- One of the two lengthwise beams of a 2.0 kg school racer. Pupils bolt everything to it and shift things along it.
- Outside section, set by the building system: 15 x 15 mm. On all four sides, M3 hexagon heads (5.5 across flats, 2 high) and nuts (2.4 high) must slide in from the ends and not turn.
- Positions from the rear end: axle blocks below at 47.5 and 371, each with screws 12 mm either side; tray screws on top at 191.5 and 312.5; drive bracket on the outer side at 60.5 and 106.5.
- Wheels of 90 mm diameter turn on the front axle beside the rail. A 15 mm crossbar butts on each end, and the front one must clear these wheels.
- The racer, crossbars included, may be 500 mm long.
- Indoor use, bare hands. 6,000 a year.

The same slot is needed on four sides over the whole length, which is what an extrusion gives at no extra work. I use 6063-T6, sawn to length, deburred for pupils' hands and anodised.

The slot's mouth is 3.3 mm for an M3 shank. Behind a 1.1 mm lip it widens to 5.8 mm, so a head of 5.5 across flats slides but can't turn. This pocket is 2.6 mm high and passes the 2.4 mm nut. A narrower groove goes on to 5.25 mm deep, which gives a screw's tip room beyond the nut and leaves 1 mm of metal round the 2.5 mm centre bore. Four more round grooves of 2.5 mm open at the corners.

The front wheels reach to 371 + 45 = 416 mm. A length of 420 mm keeps the crossbar clear of them and makes the racer 450 mm long.

The model, in FreeCAD:

```python
"""Side rail."""

import math
import FreeCAD as App
import Part
from FreeCAD import Vector

BAR = 15
SLOT_MOUTH, SLOT_WIDE, SLOT_LIP, SLOT_DEEP, SLOT_FLOOR = 3.3, 5.8, 1.1, 3.7, 5.25
PORT_D, PORT_AT, PORT_MOUTH = 2.5, 5.1, 1.6
RAIL_L = 420


def slot_outline():
    """The corners of the slot in the bar's top face."""
    h, mouth, wide, edge = BAR / 2, SLOT_MOUTH / 2, SLOT_WIDE / 2, 0.3
    slot = [(mouth + edge, h), (mouth, h - edge), (mouth, h - SLOT_LIP), (wide, h - SLOT_LIP), (wide, h - SLOT_DEEP), (mouth + 0.6, h - SLOT_DEEP),
            (mouth, h - SLOT_DEEP - 0.6), (mouth, h - SLOT_FLOOR + 0.7), (mouth - 0.7, h - SLOT_FLOOR)]
    return slot + [(-x, y) for x, y in reversed(slot)]


length = RAIL_L
origin, z_axis = Vector(0, 0, 0), Vector(0, 0, 1)

points = [Vector(x, y, 0) for x, y in slot_outline()]
slot = Part.Face(Part.makePolygon(points + [points[0]])).extrude(Vector(0, 0, length))

port_r = PORT_AT * math.sqrt(2)
port = Part.makeCylinder(PORT_D / 2, length, Vector(port_r, 0, 0))
port_mouth = Part.makeBox(BAR / 2, PORT_MOUTH, length, Vector(port_r, -PORT_MOUTH / 2, 0))

bar = Part.makeBox(BAR, BAR, length, Vector(-BAR / 2, -BAR / 2, 0))
for angle in (0, 90, 180, 270):
    bar = bar.cut(slot.rotated(origin, z_axis, angle))
    bar = bar.cut(port.rotated(origin, z_axis, angle + 45))
    bar = bar.cut(port_mouth.rotated(origin, z_axis, angle + 45))

# long edges where the port mouths open at the bar's corners
corners = []
for e in bar.Edges:
    x, y = abs(e.CenterOfMass.x), abs(e.CenterOfMass.y)
    if min(x, y) > BAR / 2 - 1.5 and max(x, y) > BAR / 2 - 0.01:
        corners.append(e)
bar = bar.makeFillet(0.4, corners)

bar = bar.cut(Part.makeCylinder(PORT_D / 2, length))

result = bar
Part.show(result)
```
